Six plastic forks hold the spare tools of a milling router. They need a common rail on top of the tool rack.

Measured along the rack from the first rib's middle:
- Four upright ribs, 6 mm thick, at 0, 245, 490 and 735 mm, support the rail from below.
- Tool centres at 45, 168, 290, 413, 535 and 658 mm.
- Each fork is 8 mm thick and 40 mm deep where it sits on the rail. It is held by two M5 x 16 screws, one in line with the tool and one 22 mm before it.
- A tool with holder weighs up to 4 kg and hangs 65 mm in front of the rail's middle.
- Forks are replaced when worn, from above only.
- 20 racks a year.

Forks are changed from above, so the rail itself must hold the threads. An M5 x 16 screw through an 8 mm fork leaves 8 mm of thread, and a 12 mm bar takes that with some to spare.

Strength doesn't decide anything here. Two tools hang between ribs. Even with both at mid-span, 78 N x 239 / 4 = 4.7 Nm gives 4.9 MPa in a 40 x 12 mm section. The 40 mm width matches the fork's base.

So the part is standard S235 flat bar, sawn to 741 mm, which ends flush with the outer faces of the end ribs. Twelve through holes are drilled and tapped M5 in pairs. All of them miss the ribs, so chips can pass out below. The bar is welded to the ribs and coated with the rack.

CAD program (build123d, mm):

```python
"""Fork bar. It lies along y, with the first rib's middle at y = -113 and its underside on z = 0."""

from build123d import *

def row(first, pitch, count):
    return [first + pitch * i for i in range(count)]


RACK_RIB = 6
RACK_RIB_Y = row(-113, 245, 4)
TOOL_Y = [y + d for y in RACK_RIB_Y[:3] for d in (45, 168)]
FORK_BAR = (40, 12)
FORK_SCREWS = (-22, 0)
UP = (0, 0, 1)
BELOW = (Align.CENTER, Align.CENTER, Align.MAX)
CUT = Mode.SUBTRACT


def cuboid(x, y, z, mode=Mode.ADD):
    with Locations((sum(x) / 2, sum(y) / 2, sum(z) / 2)):
        Box(abs(x[1] - x[0]), abs(y[1] - y[0]), abs(z[1] - z[0]), mode=mode)


def span(size, middle=0):
    return middle - size / 2, middle + size / 2


def holes(points, out, d, depth):
    """Holes from the given points of a face that looks toward `out`."""
    with Locations(*[Plane(p, z_dir=out) for p in points]):
        Cylinder(d / 2, depth, align=BELOW, mode=CUT)


RACK_SPAN = RACK_RIB_Y[0] - RACK_RIB / 2, RACK_RIB_Y[-1] + RACK_RIB / 2

with BuildPart() as p:
    cuboid(span(FORK_BAR[0]), RACK_SPAN, (0, FORK_BAR[1]))
    holes([(0, y + d, FORK_BAR[1]) for y in TOOL_Y for d in FORK_SCREWS], UP, 5, FORK_BAR[1])

result = p.part
```
